Nitrogen leaves a curing oven through a solvent trap, and then through this pipe to a valve on the roof. Whatever still condenses in the pipe must run back to the trap.

From the bottom of the tube socket at the trap, which faces back (x right, y back, z up, mm):
- the roof outlet is a vertical sleeve, welded on and bored to suit, whose seat is at (−260, −560, 689);
- a straight channel through the insulation, 48 wide along x and 44 square to its length, leads to below that outlet from above the point (0, 65); the pipe has from z 602 to 662 inside it;
- the trap's G1/2 port takes fittings for half-inch or three-quarter-inch tube.

Flow is up to 100 L/min. The roof valve needs 22 mbar, and a relief valve ahead of the pipe opens at 35, so the pipe must lose well under 13. 60 a year.

Pressure loss picks the tube. Half-inch tube would lose about 15 mbar at 100 L/min over this length; with the roof valve's 22, the relief valve would open in normal running. Three-quarter-inch tube, 19.05 × 1.2 mm, loses under 2.

Drainage picks the route. From the trap the pipe goes back 65 mm on the level, then straight up. The long run of 677 mm to the roof outlet climbs by 12 mm, about 1°, which fits the channel and lets liquid run back. A last short rise enters the sleeve.

That makes three bends of about 90°, all on a 38 mm radius, twice the tube's diameter, so one tool does them. The material is 304, for solvent and for welding to the sleeve. With no joint along the way, nothing can drip into the insulation.

CAD program (FreeCAD, mm):

```python
"""Vent pipe. All purge gas leaves through the trap and this pipe, which falls from the roof to a short level end at the trap.
Drawn in the oven's coordinates: the bottom of the tube socket is at (260, 1049.85, 868.17)."""

import math
import FreeCAD as App
import Part
from FreeCAD import Vector

T = 1.52
TUBE = 50.8
HEIGHT = 1560
CASTOR_H = 79
PAD_T = 12.7
BASE_Z = CASTOR_H + PAD_T
BASE_TOP = BASE_Z + TUBE
FLOOR_Z = BASE_TOP + T
RISER_Y = 490
CHECK_THREAD = 14
TUBE_WALL = 1.2
KF_Y = 905
KF_GAP = 3.9
VALVE_A = 65
HOSE_L = 250
TRAP_A = 75
TRAP_D = 88.9
VENT_SPOT = 2.5
PUMP_H = 380
BUFFER_H = 15
SLED_T = 6.35
VACUUM_X = 260
VACUUM_Z = FLOOR_Z + SLED_T + BUFFER_H + PUMP_H + HOSE_L + 2 * KF_GAP + VALVE_A
TRAP_Y = KF_Y + KF_GAP + TRAP_A
VENT_PIPE_D, VENT_BEND, VENT_PIPE_Y, VENT_PIPE_Z, VENT_FALL, VENT_FITTING_L = 19.05, 38, 1115, 1490, 12, 42  # from the trap to the roof
TUBE_SOCKET = 18
RISER_L = 29
RISER_SOCKET = 10
CHECK = Vector(0, RISER_Y, HEIGHT + 2)
RISER = CHECK + Vector(0, 0, CHECK_THREAD - RISER_L)
TRAP = Vector(VACUUM_X, TRAP_Y, VACUUM_Z)
VENT_PORT = Vector(0, TRAP_D / 2 - VENT_SPOT, 0)


def filleted(points):
    """Lines and arcs through (point, radius) pairs."""
    edges = []
    start = points[0][0]
    for (before, _), (point, radius), (after, _) in zip(points, points[1:], points[2:]):
        back, ahead = (before - point).normalize(), (after - point).normalize()
        half = back.getAngle(ahead) / 2
        leg = radius / math.tan(half)
        middle = point + (back + ahead).normalize() * (radius / math.sin(half) - radius)
        end = point + ahead * leg
        edges.append(Part.makeLine(start, point + back * leg))
        edges.append(Part.Arc(point + back * leg, middle, end).toShape())
        start = end
    edges.append(Part.makeLine(start, points[-1][0]))
    return Part.Wire(edges)


def bent(points, radius, diameter, wall=0):
    """Sweeps a rod or tube along corners in space."""
    path = filleted([(p, radius) for p in points])

    def rod(r):
        profile = Part.Wire(Part.makeCircle(r, points[0], points[1] - points[0]))
        return path.makePipeShell([profile], True, False)

    outside = rod(diameter / 2)
    return outside.cut(rod(diameter / 2 - wall)) if wall else outside


def vent_pipe_way():
    start = TRAP + VENT_PORT + Vector(0, VENT_FITTING_L - TUBE_SOCKET, 0)
    return [
        start,
        Vector(start.x, VENT_PIPE_Y, start.z),
        Vector(start.x, VENT_PIPE_Y, VENT_PIPE_Z - VENT_FALL),
        Vector(0, RISER_Y, VENT_PIPE_Z),
        Vector(0, RISER_Y, RISER.z + RISER_SOCKET),
    ]


result = bent(vent_pipe_way(), VENT_BEND, VENT_PIPE_D, TUBE_WALL)
Part.show(result)
```
